- Keeps a hand-turned height spindle in its arm, and stops the bracket that climbs on it at the lowest setting.
- Heights are from the spindle's shoulder, which bears under the arm.
- The arm fills 0.05 to 13.95 mm.
- Spindle: plain Ø5.96 up to 19 mm, M6 thread above. The part must go on over the thread.
- Bracket: underside at 24 mm in mid-position; it may come down 5 mm.
- A Ø6 guide rod stands 17 mm beside the spindle.
- The spindle carries a 1.5 kg wire feeder. It must turn by hand without noticeable end play.
- Near a soldering iron; flux vapour.
- One per machine, 150 a year.

Both jobs fall to one plain ring. It starts at 14 mm, just above the arm, and ends at 19 mm, where the bracket must stop. That makes it 5 mm high and leaves 0.1 mm of end play.

The bore is 6 mm, so it slides over the M6 thread and sits closely on the plain part below. An M3 set screw fixes it, because the spindle has no shoulder on this side. The feeder's 15 N is little for the screw, but the stop asks more: turned down onto the collar, the spindle works as a jack. With friction of 0.15, a hand's 0.5 N m presses the bracket on it with about 380 N, while the screw, tightened to 0.7 N m, grips a plain spindle with only about 350 N. The collar could then slip by the 0.1 mm of play, and the spindle would bind. So at assembly, with the collar in place, the spindle must be spotted 1 mm deep through the M3 thread with a 2.4 mm drill, and the screw's end seated in the dimple.

The outside is 13 mm. The 3.5 mm wall takes a 3 mm long set screw without letting it stand out, and the guide rod stays well clear. Stainless 303 turns easily and does not rust in flux vapour. The edges are broken 0.3 mm, since fingers work beside it.

CAD program (OpenSCAD, mm):

```openscad
// Spindle collar, upright. The spindle's shoulder, from which the heights are given, is at z = -109.

$fn = 96;

SWIVEL_TOP = -95;
HANGER_TOP = [-85, -76];
FEEDER_LIFT = 5;

// A tube along z, its outer edges chamfered.
module rod(d, z0, z1, bore, edge) {
    r = d / 2;
    rotate_extrude()
        polygon([
            [bore / 2, z0],
            [r - edge, z0],
            [r, z0 + edge],
            [r, z1 - edge],
            [r - edge, z1],
            [bore / 2, z1]
        ]);
}

module spindle_set_screw() {
    translate([0, 0, SWIVEL_TOP + 2.5])
        rotate([0, 90, 0])
            cylinder(d = 3, h = 7);
}

module collar() {
    difference() {
        rod(13, SWIVEL_TOP, HANGER_TOP[0] - FEEDER_LIFT, bore = 6, edge = 0.3);
        spindle_set_screw();
    }
}

collar();
```
